Two backup cells sit in a plastic holder behind a window in the side of a robot's base, where a fitter changes them by hand. The holder needs something to stand on. Datum: the middle of the plate that has the window, y up.

- Window: 52 × 84 mm, centred at y = 6.
- Two posts, 4.2 mm across, hang from that plate at x = ±15, y = 65. They are pressed into the carrier, whose back lies 12 mm behind the plate.
- Holder: 34 × 58 mm, centred at y = 6, with its front side out; two M3 screws at y = 40 and y = -28.
- There is nothing to fix to below the window.
- A thumb pushes a cell in with about 20 N; holder and cells weigh 50 g.
- The base doesn't move. 400 a year.

All fixings lie in one plane, so a flat plate does, cut by laser. It hangs from the two posts at the top and reaches down behind the window.

The thumb sets the thickness. 20 N at the holder's lower end, 88 mm below the posts, makes 1.8 N m. A strip 44 mm wide and 2 mm thick, less the two post holes, has a section modulus of 24 mm³, so it sees 75 MPa and bends by about 0.7 mm. Steel S235 bears that easily. It also takes the M3 threads directly: 2 mm is four turns, enough for a holder of 50 g, and saves loose nuts behind the plate.

The outline is 44 × 106 mm with R4 corners, from y = -35 to 71, which covers posts and holder screws with a margin of 6 to 7 mm. The post holes are 4.2 mm. Zinc keeps the plate from rusting.

The model, in CadQuery:

```python
"""Battery carrier."""

import cadquery as cq

PAD_TOP = 180
PAD_W = 110
SIDE = (PAD_W, 162)
HATCH_Z = 105
CARRIER_SCREW = (15, 65)  # above the hatch, from the middle of the side plate
CARRIER, CARRIER_Y = (44, 106), 18  # holds the cells
SHEET = 2
STANDOFF_D = 4.2
HOLDER_EARS = 68
HATCH_Y = HATCH_Z - (PAD_TOP - SIDE[1] / 2)  # on the side plate
HOLDER_M = 3


def pair(point):
    return [point, (-point[0], point[1])]


blank = (
    cq.Workplane("XY")
    .center(0, CARRIER_Y)
    .rect(*CARRIER)
    .extrude(SHEET)
    .edges("|Z")
    .fillet(4)
)

result = (
    blank
    .faces(">Z")
    .workplane(origin=(0, 0, 0))
    .pushPoints([(0, HATCH_Y + HOLDER_EARS / 2), (0, HATCH_Y - HOLDER_EARS / 2)])
    .hole(HOLDER_M)
    .faces(">Z")
    .workplane(origin=(0, 0, 0))
    .pushPoints(pair(CARRIER_SCREW))
    .hole(STANDOFF_D)
)
```
